- First gear on a small brushed motor; each floor robot has three, two in the wheel drives and one in the side brush drive.
- Shaft: plain, 2 mm across, ending 4.5 mm above the gearbox wall (the datum).
- Mating wheel: nylon, 40 teeth, module 0.5, 20° pressure angle, profile shift -0.35, face from 0.6 to 4.0 mm above the wall, axis 13 mm away.
- Load: 0.008 N m at 7,500 rpm, about 0.02 N m when a wheel jams.
- Must run quietly in a closed, greased case and turn both ways.
- 600,000 a year.

The centre distance fixes the teeth: 2 × 13 / 0.5 − 40 = 12. Twelve standard teeth would be undercut at the root, so they are shifted outward by 0.35 of the module, which matches the wheel's shift and keeps the 13 mm.

I mould it in acetal, which runs well against a nylon wheel. At 600,000 a year a moulded tooth form is also the obvious one. The face is 4 mm wide, from 0.3 to 4.3 mm, so it covers the wheel's 3.4 mm with some axial error at each end.

In a jam the tooth force is 0.02 / 0.003 = 7 N, and the root stress 7 / (3.4 × 0.5 × 0.3) = 14 MPa, low for acetal.

The bore is 1.96 mm and is pressed on the plain shaft, so neither flat nor key is needed. About 1.6 mm of material remains between bore and tooth root to hold that grip.

The model, in CadQuery:

```python
"""Motor pinion."""

import math
import cadquery as cq

GRIP = 0.04  # what a pressed pin is larger than its hole
STAGES = [(0.5, 12, 40), (0.6, 12, 30), (0.8, 12, 33), (0.8, 13, 36)]
SHIFT = 0.35
BACKLASH = 0.1


def polar(radius, degrees):
    return radius * math.cos(math.radians(degrees)), radius * math.sin(math.radians(degrees))


def gear(module, teeth, shift, z0):
    """Involute teeth of 20 degrees; the first points along +x."""
    pressure = math.radians(20)
    pitch = module * teeth / 2
    base, tip, root = pitch * math.cos(pressure), pitch + module * (1 + shift), pitch - module * (1.25 - shift)
    middle = 0.6 * base + 0.4 * tip

    def half(radius):
        roll = math.acos(min(base / radius, 1))
        return math.degrees((math.pi / 2 + 2 * shift * math.tan(pressure) - BACKLASH) / teeth + math.tan(pressure) - pressure - math.tan(roll) + roll)

    outline = cq.Workplane("XY", origin=(0, 0, z0)).moveTo(*polar(root, half(base) - 360 / teeth))
    for k in range(teeth):
        at = 360 * k / teeth
        outline = (
            outline.lineTo(*polar(root, at - half(base)))
            .lineTo(*polar(base, at - half(base)))
            .threePointArc(polar(middle, at - half(middle)), polar(tip, at - half(tip)))
            .lineTo(*polar(tip, at + half(tip)))
            .threePointArc(polar(middle, at + half(middle)), polar(base, at + half(base)))
            .lineTo(*polar(root, at + half(base)))
        )
    return outline.close()


module, teeth, _ = STAGES[0]

wheel = (
    gear(module, teeth, SHIFT, 0.3)
    .extrude(4.3 - 0.3)
    .faces(">Z")
    .workplane(origin=(0, 0, 0))
    .hole(2 - GRIP)
)

result = wheel
```
